The nose of a 270 kg driverless forklift needs a plate to carry its safety edge, a self-adhesive rubber strip 15 mm deep and 15 mm high that runs round the front and both sides, centred 46 mm above the floor and reaching at most 325 mm ahead of the drive axle and 250 mm either side of the truck's centre line. The plate is joined to a base plate whose top is 40 mm up; two casters swivel up through it, 98 mm either side and 238 mm ahead, each sweeping a circle 84 mm across at that height while the truck stands level; they ride on rockers that lift the wheels by up to 5 mm, and a lifted wheel reaches 46 mm from the centre of that circle; and a camera housing stands on it, held by M4 screws 42 mm either side and 270 mm ahead. It works indoors, takes knocks at up to 1.4 m/s, and 200 are needed a year.

The strip needs one continuous edge to stick to, so this is a flat plate of 12 mm S355, laser cut, welded to the base plate and powder coated with it. Lying on the base plate, 12 mm of thickness is centred on the strip at 46 mm, gives it 12 of its 15 mm as a glued face, and holds a full M4 thread for the camera housing.

The outline is 470 by 134 mm; with 15 mm of strip it comes to the permitted 500 mm width and 325 mm reach. The front corners have a radius of 32 mm, so the strip goes round in one piece. The caster holes are 100 mm across, which leaves 8 mm round the sweep on a level floor and 4 mm with a caster fully lifted, 22 mm of plate in front of them and 12 mm behind.

The part in CadQuery (millimetres):

```python
"""Bumper plate."""

import cadquery as cq

SIDES = (-1, 1)
CLEARANCE, BASE, BUMPER_PLATE = 20, 20, 12
BASE_TOP = CLEARANCE + BASE
BUMPER_Y = -310
BUMPER_X = 235
BUMPER_END = -176
BUMPER_R = 32
CASTER_X = 98
CASTER_Y = -238
CASTER_ROOM = 100
HOUSING_SCREWS = [(s * 42, -270) for s in SIDES]

bumper = (
    cq.Workplane("XY", origin=(0, 0, BASE_TOP))
    .center(0, (BUMPER_Y + BUMPER_END) / 2)
    .rect(2 * BUMPER_X, BUMPER_END - BUMPER_Y)
    .extrude(BUMPER_PLATE)
    .edges("|Z").edges("<Y").fillet(BUMPER_R)
    .edges("|Z").edges(">Y").fillet(3)
    .faces(">Z").workplane(origin=(0, 0, 0))
    .pushPoints([(s * CASTER_X, CASTER_Y) for s in SIDES])
    .hole(CASTER_ROOM)
    .pushPoints(HOUSING_SCREWS)
    .hole(4)
)

result = bumper
```
